You have the frame of an egg-shaped folding quadcopter. Heights are from the floor, radii from the upright axis, in mm.

- Outside: ellipsoid 50 across, 64 tall, centred at 36. A lower shell with 0.9 skin meets it at 36, a cap at 57.7.
- Four arms, 8.8 wide, close flush at 45, 135, 225 and 315°. Each opens 86° on a 1.2 × 14 pin at radius 15.3, height 56.2. Its spring pushes the pin outward. Each must bear 0.5 N upward, four times its rotor's thrust, 26 from the pin.
- Folded propellers reach 47.1.
- Circuit board: 23.8 square, turned 45°, trimmed to 30 round, underside at 58.6. A 1.5 rod passes through its centre, where 30 N presses down.
- Cell: 15 × 7.5 × 27, front face 13.85 behind the axis, from 23.5 up.
- WiFi board: 14 × 26 × 0.8, 19 ahead, from 22 up.
- Camera neck: 5.9 round, in front at 36.

Indoor use; 100,000 a year.

Everything locates here, so I make it one ABS moulding, parted at the waist, with the slots and inner walls drawn from below. The skin is 0.9 mm. The slots are 9.5 mm wide at the waist, 0.35 mm clear of the arm on each side.

A tub above the propellers carries the board. Its 1.2 mm floor starts at 48 mm, 0.9 mm above them. On it, a tube guides the rod and backs the board exactly where the 30 N lands. The floor's strength needs a test.

Each pin is laid into an open groove and slides 0.85 mm outward under two lips, pushed by its spring. The slot's back wall ends level with the pin and stops the open arm: the 0.5 N load's 13 N mm at about 3 mm is some 4 N, and the spring adds to it.

Ribs hold the cell and the WiFi board through foam pads. Because the slots leave four soft lobes, eight tabs reach 1.5 mm inside the lower shell's skin.

The part in build123d (millimetres):

```python
"""Upper shell."""

import math
from functools import cache
from build123d import *

EGG_R, EGG_H, WAIST = 25, 32, 36
SKIN, WALL, RIB = 0.9, 1.0, 0.9  # of the skin, of the slots' back walls and over the cap screws' heads, of ribs
DRAFT, FINE_DRAFT = 1.0, 0.6
ROOT = 0.25  # ribs and bosses end this far under the skin
CAP_Z = 57.7
SEAM = 0.25
FRONT, REAR = 270, 90
ARMS = {"front left": (315, "A", 78), "front right": (225, "B", 98), "rear left": (45, "B", 108), "rear right": (135, "A", 72)}  # slot, propeller, its angle to the arm
SLOTS = [slot for slot, _, _ in ARMS.values()]
SLOT_Z = 9.6
SLOT_HALF, SLOT_HALF_TOP, SLOT_HALF_LOW = 4.75, 4.5, 4.35
SLOT_EASE = 0.4  # the slots' outer edges are eased for the blades
UPPER_EDGE = [(19.3, WAIST), (18.5, 40), (16.7, 44), (14.3, 46.2), (12, 47.1)]
GUARD_U = 13.4  # the rear lobe's walls reach further in: they seat the cell and keep the blades off it
BEVEL_V, BEVEL_RAKE = 5.35, 1.6  # the walls' inner edges are bevelled, and steer a blade that has turned back into its slot
HINGE_U = 15.3
HINGE_Z = 56.2
PIN_L = 14
SEAT_W, SEAT_V, SEAT_SLIDE = 1.25, PIN_L / 2 + 0.1, 0.85  # the pin is laid in this far inboard, and slides out under two lips
SEAT_MOUTH, SEAT_OUT = 1.5, HINGE_U + SEAT_W / 2
SEAT_IN = SEAT_OUT - SEAT_SLIDE - SEAT_MOUTH
TUB_Z, TUB_T, TUB_U, TUB_EDGE = 48, 1.2, 11.5, 11.5
BACK_U = TUB_U + WALL
PLUG_WAY_W, PLUG_WAY_Y = 6, 6.8
LEAD_WAY_W = 1.3
LEAD_WAY_Z = 50.1
SCREW_PILOT = 1.1
SCREW_CLEAR = 1.6
SCREW_WELL = 3.0
BASE_SCREW_L = 5
POST_X = 9.5
POST_D = 2.8
POST_Z = 18
BOSS_D = SCREW_WELL + 2 * RIB
TOWER_U, TOWER_SLOTS = 7, (45, 225)
PEG_X, PEG_D, PEG_POST_D = 13.5, 1.0, 1.8
REST_U = 10.6
REST_V = 5.15
UPPER_TAB_ANGLE = 25
TAB_R = 22.8
TAB_H = 1.5
ROD_WAY = 1.9
NECK_D = 5.9
CAMERA_W = 6.4
CAMERA_Y = 23.65
CELL_T = 7.5
CELL_L = 25
CELL_HEAD = 2
CELL_Y, CELL_Z, CELL_RIB_PITCH = 13.85, WAIST - CELL_L / 2, 3
CELL_TOP = CELL_Z + CELL_L + CELL_HEAD
PAD_T = 2
PAD_SQUEEZE = 0.65
WIFI_PAD_Z = 40
PAD_FITTED = PAD_T - PAD_SQUEEZE
END_PAD_L = 5
END_PAD_Y = 17.4
WIFI_L = 26
WIFI_T = 0.8
WIFI_Y = 19
WIFI_Z = 22
WIFI_PLAY = 0.4
WIFI_RIB_V = 2.5
BOARD_T = 0.8
BOARD_Z = 58.6
BOARD_TOP = BOARD_Z + BOARD_T
UP = (Align.CENTER, Align.CENTER, Align.MIN)
BEYOND = EGG_R + 2


def lean(depth, angle=DRAFT):
    return abs(depth) * math.tan(math.radians(angle))


def egg_u(z, inset=0.0, v=0.0):
    """How far out the skin, or a surface `inset` under it, lies at height z and v across."""
    return math.sqrt((EGG_R - inset) ** 2 * (1 - ((z - WAIST) / (EGG_H - inset)) ** 2) - v ** 2)


def polar(r, angle):
    return r * math.cos(math.radians(angle)), r * math.sin(math.radians(angle))


def level(z):
    return Plane.XY.offset(z)


def mirrored(half):
    """A section that is the same on both sides of v = 0."""
    return half + [(-v, z) for v, z in reversed(half)]


@cache
def egg(inset=0.0):
    with BuildPart() as solid:
        with BuildSketch(Plane.XZ.rotated((0, 0, 45))):
            with Locations((0, WAIST)):
                Ellipse(EGG_R - inset, EGG_H - inset)
            split(bisect_by=Plane.YZ)
        revolve(axis=Axis.Z)
    return solid.part


def layer(z0, z1):
    with BuildPart() as solid:
        with Locations((0, 0, z0)):
            Box(4 * EGG_R, 4 * EGG_R, z1 - z0, align=UP)
    return solid.part


def skin(z0, z1):
    """The egg's wall between two heights."""
    with BuildPart() as solid:
        add(egg())
        add(egg(SKIN), mode=Mode.SUBTRACT)
        add(layer(z0, z1), mode=Mode.INTERSECT)
    return solid.part


def boss(x, y, d, tip, root, angle=FINE_DRAFT):
    """A round boss or core pin that is d across at its tip and grows by its draft toward its root."""
    grown = d / 2 + lean(root - tip, angle)
    with BuildPart() as solid:
        with Locations((x, y, min(tip, root))):
            Cone(*((d / 2, grown) if tip < root else (grown, d / 2)), abs(root - tip), align=UP)
    return solid.part


def along_u(section, u0, u1):
    """A section (v, z) drawn out along a slot."""
    with BuildPart() as solid:
        with BuildSketch(Plane.YZ.offset(u0)):
            Polygon(*section, align=None)
        extrude(amount=u1 - u0)
    return solid.part


def along_v(outline, v0, v1, rake=0):
    """An outline (u, z) drawn out across a slot; a list within it is a smooth curve. With a rake it runs outward from v1 on."""
    runs = [item if isinstance(item, list) else [item] for item in outline]
    with BuildPart() as solid:
        with BuildSketch(Plane.XZ.offset(-v1)):
            with BuildLine():
                for run, following in zip(runs, runs[1:] + runs[:1]):
                    if len(run) > 1:
                        Spline(*run)
                    Line(run[-1], following[0])
            make_face()
        extrude(amount=(v1 - v0) * math.hypot(1, rake), dir=Vector(rake, -1, 0).normalized())
    return solid.part


def web(outline, section):
    """An upright rib or wall: its outline seen from the side, and its drafted section."""
    with BuildPart() as solid:
        add(along_v(outline, -EGG_R, EGG_R))
        add(along_u(section, 0, BEYOND + 1), mode=Mode.INTERSECT)
    return solid.part


def rib_section(v, tip, root, thick=RIB):
    grown = thick / 2 + lean(root - tip, FINE_DRAFT)
    return [(v - thick / 2, tip), (v + thick / 2, tip), (v + grown, root), (v - grown, root)]


def slot_half(z):
    end, half = (CAP_Z, SLOT_HALF_TOP) if z > WAIST else (SLOT_Z, SLOT_HALF_LOW)
    return SLOT_HALF + (half - SLOT_HALF) * (z - WAIST) / (end - WAIST)


def slot_cut(end):
    """The slot through one shell's skin, from the waist to the height `end`."""
    start = WAIST - math.copysign(1, end - WAIST)
    half = [(SLOT_HALF + (slot_half(end) - SLOT_HALF) * (z - WAIST) / (end - WAIST), z) for z in (start, end)]
    return along_u(mirrored(half), TUB_U - 0.5, BEYOND)


def wall_back(z):
    return SLOT_HALF + RIB + lean(z - WAIST, FINE_DRAFT)


def slot_wall(edge, closing, end, bevel_end):
    """A wall that flanks a slot, from the waist to the height `end`; its inner edge is bevelled as far as `bevel_end`."""
    start, far_v = WAIST - math.copysign(1, end - WAIST), BEVEL_V + 1
    bevel = [(u - BEVEL_RAKE * (far_v - BEVEL_V), z) for u, z in edge]
    with BuildPart() as wall:
        add(web([edge, *closing], [(SLOT_HALF, WAIST), (wall_back(WAIST), WAIST), (wall_back(end), end), (slot_half(end), end)]))
        add(along_v([bevel, (bevel[-1][0] - 0.1, bevel_end), (0, bevel_end), (0, start), (bevel[0][0], start)], SLOT_HALF_LOW - 0.5, far_v, BEVEL_RAKE), mode=Mode.SUBTRACT)
    return wall.part


def slot_walls(edge, guard_edge, closing, end, bevel_end):
    """The eight walls; the two of the rear lobe have an edge of their own."""
    plain, guard = (slot_wall(line, closing, end, bevel_end) for line in (edge, guard_edge))
    walls = [(slot, side, guard if slot + 45 * side == REAR else plain) for slot in SLOTS for side in (1, -1)]
    return [Rot(0, 0, slot) * (wall if side > 0 else wall.mirror(Plane.XZ)) for slot, side, wall in walls]


def slot_eases(start, end):
    """What is taken off the outer edges of the eight slot walls between two heights."""
    with BuildPart() as ease:
        for z in (start + (end - start) * k / 6 for k in range(7)):
            near, far = slot_half(z) - SLOT_EASE, slot_half(z) + 2 * SLOT_EASE
            with BuildSketch(level(z)):
                Polygon((egg_u(z, 2 * SLOT_EASE, near), near), (egg_u(z, -SLOT_EASE, near), near), (egg_u(z, -SLOT_EASE, far), far), align=None)
        loft()
    return [Rot(0, 0, slot) * part for slot in SLOTS for part in (ease.part, ease.part.mirror(Plane.XZ))]


def seam(z):
    """The fine groove that marks a joint of the skin."""
    with BuildPart() as solid:
        with BuildSketch(Plane.XZ.rotated((0, 0, 45))):
            with Locations((egg_u(z), z)):
                RegularPolygon(SEAM, 4)
        revolve(axis=Axis.Z)
    return solid.part


def bezel_seat():
    with BuildPart() as solid:
        with BuildSketch(Plane.XZ.offset(CAMERA_Y - 0.5)):
            with Locations((0, WAIST)):
                Circle(NECK_D / 2 + 0.08)
        extrude(amount=BEYOND - CAMERA_Y)
    return solid.part


def pin_seat():
    """The groove in which a hinge pin is laid, with its lead-in. In the slot's walls it runs on outward to the pin's place."""
    floor, mouth, over, lip = HINGE_Z - SEAT_W / 2, CAP_Z - 0.3, CAP_Z + 0.3, SEAT_IN + SEAT_MOUTH
    inner_side = [(SEAT_IN - 0.5, over), (SEAT_IN - lean(mouth - floor), mouth), (SEAT_IN, floor)]
    with BuildPart() as solid:
        add(along_v([*inner_side, (lip, floor), (lip + lean(mouth - floor), mouth), (lip + 0.5, over)], -SEAT_V, SEAT_V))
        add(along_v([*inner_side, (SEAT_OUT, floor), (SEAT_OUT + lean(over - floor), over)], -wall_back(CAP_Z), wall_back(CAP_Z)))
    return solid.part


def pin_lip():
    """The block behind a slot's wall, under whose lip the spring pushes the end of the pin."""
    low, roof = HINGE_Z - SEAT_W / 2 - 0.2, HINGE_Z + SEAT_W / 2
    with BuildPart() as block:
        add(web([(SEAT_IN + 0.6, low), (BEYOND, low), (BEYOND, CAP_Z), (SEAT_IN + 0.55, CAP_Z)], rib_section(SEAT_V + RIB - 1.3, low, CAP_Z, 2.6)))
        add(along_v([(TUB_U, low - 1), (SEAT_OUT + 0.05, low - 1), (SEAT_OUT + 0.01, roof), (TUB_U, roof)], 0, SEAT_V), mode=Mode.SUBTRACT)
    return block.part


def back_wall_top():
    """The room over a slot's back wall, on which the open arm's root lies, and the notch by which the motor's leads pass it."""
    with BuildPart() as solid:
        add(along_u(mirrored([(slot_half(HINGE_Z) - 0.05, HINGE_Z), (slot_half(HINGE_Z), CAP_Z + 1)]), TUB_U - 0.5, BACK_U + 0.4))
        add(along_u(rib_section(0, LEAD_WAY_Z, CAP_Z, LEAD_WAY_W), TUB_U - 0.5, BACK_U + 0.4))
    return solid.part


def cell_stop(face, root):
    """A comb of ribs that takes the pad on one end of the cell."""
    inner = END_PAD_Y - END_PAD_L / 2
    back = inner - lean(root - face, FINE_DRAFT)
    with BuildPart() as comb:
        for k in (-1, 0, 1):
            add(web([(inner + 0.3, face), (BEYOND, face), (BEYOND, root), (inner + 0.3, root)], rib_section(k * CELL_RIB_PITCH, face, root)))
        add(web([(inner, face), (inner + RIB, face), (2 * inner + RIB - back, root), (back, root)], rib_section(0, face, root, 2 * CELL_RIB_PITCH + RIB)))
    return Rot(0, 0, REAR) * comb.part


def waist_tab():
    """A rib on the inside of the skin that rises past the waist, with a lead-in for the other shell's rim."""
    tab_out = EGG_R - SKIN - 0.12
    return web([(TAB_R - 0.2, WAIST - 11), (TAB_R, WAIST + TAB_H), (tab_out - 0.4, WAIST + TAB_H), (tab_out, WAIST + TAB_H - 0.5), (tab_out, WAIST),
                (EGG_R - SKIN / 2, WAIST), (EGG_R - SKIN / 2 - 0.3, WAIST - 6)], rib_section(0, WAIST + TAB_H, WAIST - 11))


floor_top, wifi_top, camera_top = TUB_Z + TUB_T, WIFI_Z + WIFI_L + WIFI_PLAY, WAIST + CAMERA_W / 2 + 0.1
(mid_wall, wall_low), sunk = UPPER_EDGE[-1], lean(CAP_Z - TUB_Z)
cell_back, cell_stop_z = CELL_Y + CELL_T + PAD_FITTED, CELL_TOP + PAD_FITTED
wifi_in, wifi_back = WIFI_Y - WIFI_T / 2, WIFI_Y + WIFI_T / 2 + PAD_FITTED
with BuildPart() as inside:
    # Slot walls, back walls and the lips for the hinge pins
    add(slot_walls(UPPER_EDGE, [(GUARD_U, WAIST), (mid_wall, wall_low)], [(mid_wall, CAP_Z), (BEYOND, CAP_Z), (BEYOND, WAIST)], CAP_Z, wall_low + 0.1))
    back_wall = web([(TUB_U - sunk, TUB_Z), (BACK_U - sunk, TUB_Z), (BACK_U, CAP_Z), (TUB_U, CAP_Z)], mirrored([(wall_back(z), z) for z in (TUB_Z, CAP_Z)]))
    lip = pin_lip()
    add([Rot(0, 0, slot) * part for slot in SLOTS for part in (back_wall, lip, lip.mirror(Plane.XZ))])
    add(cell_stop(cell_stop_z, CAP_Z))
    for side in (1, -1):
        # Ribs behind the cell's pad, which presses the cell between its two walls
        add(Rot(0, 0, REAR) * web([(cell_back + 1.5, WAIST + 0.3), (cell_back + 0.06, WAIST + 2), (cell_back - 0.1, cell_stop_z), (BEYOND, cell_stop_z), (BEYOND, WAIST + 0.3)],
                                  rib_section(side * WIFI_RIB_V, WAIST, cell_stop_z)))
        # Forks that grip the WiFi board with its pad, and keep the camera square
        add(Rot(0, 0, FRONT) * web([(wifi_in - 1.3, WIFI_PAD_Z), (wifi_in - 0.5, WIFI_PAD_Z), (wifi_in - 0.08, WIFI_PAD_Z + 0.8), (wifi_in, wifi_top), (wifi_back - 0.05, wifi_top),
                                    (wifi_back + 0.05, camera_top + 1.2), (wifi_back + PAD_SQUEEZE + 0.2, camera_top), (BEYOND, camera_top), (BEYOND, CAP_Z), (wifi_in - 1.5, CAP_Z)],
                                   rib_section(side * WIFI_RIB_V, camera_top, CAP_Z)))
    add(egg(ROOT), mode=Mode.INTERSECT)
with BuildPart() as shell:
    add(skin(WAIST, CAP_Z))
    add([Rot(0, 0, slot) * slot_cut(CAP_Z + 1) for slot in SLOTS], mode=Mode.SUBTRACT)
    add(inside.part)
    # Tabs that back the lower shell's lobes against a hand's grip
    tab = waist_tab().mirror(level(WAIST))
    add([Rot(0, 0, slot + 45 + side * UPPER_TAB_ANGLE) * tab for slot in SLOTS for side in (1, -1)])
    # Floor of the tub, open at front and rear for the lamps and leads
    with BuildSketch(level(TUB_Z)):
        Rectangle(2 * TUB_U + RIB, 2 * TUB_U + RIB, rotation=45)
        Rectangle(2 * TUB_EDGE, 2 * TUB_EDGE, mode=Mode.INTERSECT)
        SlotCenterToCenter(2 * PEG_X, PEG_POST_D + 0.4)
        with Locations((0, PLUG_WAY_Y + 3), (0, -PLUG_WAY_Y - 3)):
            RectangleRounded(PLUG_WAY_W, 6, 2, mode=Mode.SUBTRACT)
    extrude(amount=TUB_T)
    for side in (1, -1):
        # Posts for the base screws
        add(boss(side * POST_X, 0, POST_D, POST_Z, TUB_Z))
        add(boss(side * POST_X, 0, SCREW_PILOT, POST_Z + BASE_SCREW_L - 0.3, POST_Z), mode=Mode.SUBTRACT)
        # Pegs and rests for the board
        add([boss(side * PEG_X, 0, PEG_POST_D, BOARD_Z, floor_top), boss(side * PEG_X, 0, PEG_D, BOARD_TOP + 0.3, BOARD_Z)])
        rest = web([(REST_U - 0.1, TUB_Z), (TUB_U + 0.3, TUB_Z), (TUB_U + 0.3, BOARD_Z), (REST_U, BOARD_Z)], rib_section(side * REST_V, BOARD_Z, TUB_Z))
        add(Rot(0, 0, REAR - 45 * side) * rest)
    # Towers for the cap's screws
    for slot in TOWER_SLOTS:
        add(boss(*polar(TOWER_U, slot), BOSS_D, BOARD_Z, floor_top))
        add(boss(*polar(TOWER_U, slot), SCREW_WELL, BOARD_Z - WALL, TUB_Z), mode=Mode.SUBTRACT)
        add(boss(*polar(TOWER_U, slot), SCREW_CLEAR, BOARD_Z, BOARD_Z - WALL), mode=Mode.SUBTRACT)
    # Guide for the push rod; it backs the board where the button lands
    add(boss(0, 0, ROD_WAY + 2 * RIB, BOARD_Z, floor_top))
    add([boss(0, 0, ROD_WAY, BOARD_Z, TUB_Z), boss(0, 0, ROD_WAY + 0.1, TUB_Z + 0.6, TUB_Z, 45)], mode=Mode.SUBTRACT)
    add([Rot(0, 0, slot) * cut for slot in SLOTS for cut in (pin_seat(), back_wall_top())], mode=Mode.SUBTRACT)
    add(slot_eases(WAIST - 0.1, CAP_Z + 0.1), mode=Mode.SUBTRACT)
    add([bezel_seat(), seam(CAP_Z)], mode=Mode.SUBTRACT)

result = shell.part
```
